The brush head of a robot vacuum has an air duct that is open underneath, and it hangs on a hinge at the duct's rear end. I need one part that closes the duct and provides the hinge's moving half. Axes: robot's centre at floor level, y to the rear.

The duct is a black PC-ABS moulding with 2 mm walls, ending at z 19. Inside its walls it spans x -53 to 63 at y 24, narrows to x -46 to 2 at y 68, and runs on to y 85.5, where a soft foam gasket presses on its end face. These widths hold at z 35; through draft, it is 0.17 mm wider on each side at z 19. Ahead of y 23 is the brush's vault. The chassis offers two open saddles of 4.8 mm bore, axis at y 80, z 18, from x -55 to -51.4 and from 7.4 to 11. The head swings 7° up. If it jams on a sill, the wheels push with 29 N in all, at worst against its right end, x 82. The joint to the duct must be airtight for good. 50,000 a year.

An airtight joint that is never opened is best welded, so this is PC-ABS like the duct. It is a moulded plate 2 mm thick that follows the duct's outline to just beyond its walls. Low tongues, 1 mm high, stand inside the walls and place it sideways while it is welded; lengthwise, the welding fixture must hold it. The weld is made by ultrasound, which needs a ridge that melts first: flat on flat, the joint can't be relied on to be airtight. So the plate's top has a pointed ridge 0.5 mm high under the middle of each side wall, from the front edge to the rear face. It is 0.64 mm wide at its foot and tapers at 60° to an edge of about 0.1 mm. The tongues are twice as high, so they are inside the walls before the ridges touch.

At the rear the plate widens toward the saddles and carries a 4.6 mm pin on each side, 0.2 mm smaller than the bore, so it swings without rattling. A jam at the right end loads the right pin most: 29 × 135/62 = 63 N. It acts about 2.1 mm from the pin's root: 63 × 2.1/9.56 = 14 MPa, so no steel pin is needed.

The rear edge turns down into a lip 3.6 mm high and 2 mm thick, ending at y 85.5. It gives the gasket a face under the duct as well as round it, and stiffens the plate between the two pins.

CAD program (FreeCAD, mm):

```python
"""Duct floor. Closes the duct from below, and carries the two pins on which the head floats."""

import math
import FreeCAD as App
import Part
from FreeCAD import Vector

THIN = 2
ROLLER_Z = 19
HOOD_R = 21
DUCT_X = (-46, 2)
DUCT_END = 85.5
DUCT_SILL = ROLLER_Z
FUNNEL_X = (-53, 63)
FUNNEL_Y = (24, 68)
HEAD_AXIS = (80, 18)
HEAD_PIN_D = 4.6
HEAD_SADDLES = ((-55, -51.4), (7.4, 11))
WELD_LINE = THIN / 2 + 0.18  # middle of the duct's walls at their foot, from DUCT_X and FUNNEL_X
WELD_RIDGE = (0.64, 0.5)  # wide at its foot, high


def outline(points):
    return Part.makePolygon(points + points[:1])


def drafted(points, height, draft):
    """The counterclockwise outline, carried up by height; its sides lean in by draft, or out if that is negative."""
    inset = height * math.tan(math.radians(draft))
    top = []
    for before, point, after in zip(points[-1:] + points[:-1], points, points[1:] + points[:1]):
        a = (point - before).normalize()
        b = (after - point).normalize()
        top.append(point + (b - a) * (inset / a.cross(b).z) + Vector(0, 0, height))
    return Part.makeLoft([outline(points), outline(top)], True, True)


def box(x0, x1, y0, y1, z0, z1):
    return Part.makeBox(x1 - x0, y1 - y0, z1 - z0, Vector(x0, y0, z0))


def rod_x(y, z, d, x0, x1):
    rod = Part.makeCylinder(d / 2, abs(x1 - x0))
    rod.Placement = App.Placement(Vector(min(x0, x1), y, z), App.Rotation(Vector(1, 1, 1), 120))
    return rod


def duct_plan(by, start, end, z):
    (left, right), (wide_left, wide_right), (first, last) = DUCT_X, FUNNEL_X, FUNNEL_Y
    corners = [(wide_right + by, start), (wide_right + by, first + 0.6 * by), (right + by, last + 0.6 * by), (right + by, end)]
    corners += [(left - by, end), (left - by, last), (wide_left - by, first), (wide_left - by, start)]
    return [Vector(x, y, z) for x, y in corners]


(left, right), (y, z), low = DUCT_X, HEAD_AXIS, DUCT_SILL - THIN
outer = (HEAD_SADDLES[0][0], HEAD_SADDLES[1][1])
inner = (HEAD_SADDLES[0][1], HEAD_SADDLES[1][0])

plate = Part.Face(outline(duct_plan(THIN + 0.2, HOOD_R + THIN + 0.2, DUCT_END - 1, low))).extrude(Vector(0, 0, THIN))
parts = [
    box(inner[0] + 0.3, inner[1] - 0.3, y - 5, DUCT_END - 1, low, DUCT_SILL),
    box(left - 4, right + 4, DUCT_END - THIN, DUCT_END, low - 1.6, DUCT_SILL),
]
for end, start in zip(outer, (left - THIN - 0.5, right + THIN + 0.5)):
    parts.append(rod_x(y, z, HEAD_PIN_D, end, start))

# a ridge under each side wall, which melts first in the weld
wide, high = WELD_RIDGE
ridged = drafted(duct_plan(WELD_LINE + wide / 2, HOOD_R + THIN + 0.2, DUCT_END, DUCT_SILL), high, 30)
ridges = ridged.cut(drafted(duct_plan(WELD_LINE - wide / 2, 0, 100, DUCT_SILL), high, -30))
parts += ridges.Solids

# place it sideways in the duct for welding
for x0, x1 in ((left - 0.05, left + 1.2), (right - 1.2, right + 0.05)):
    parts.append(box(x0, x1, FUNNEL_Y[1] + 2, y, DUCT_SILL, DUCT_SILL + 1))
for x0, x1 in ((FUNNEL_X[0] + 0.3, FUNNEL_X[0] + 4), (FUNNEL_X[1] - 8, FUNNEL_X[1] - 3)):
    parts.append(box(x0, x1, HOOD_R + THIN + 0.2, FUNNEL_Y[0] + 1, DUCT_SILL, DUCT_SILL + 1))

result = plate.multiFuse(parts).removeSplitter()
Part.show(result)
```
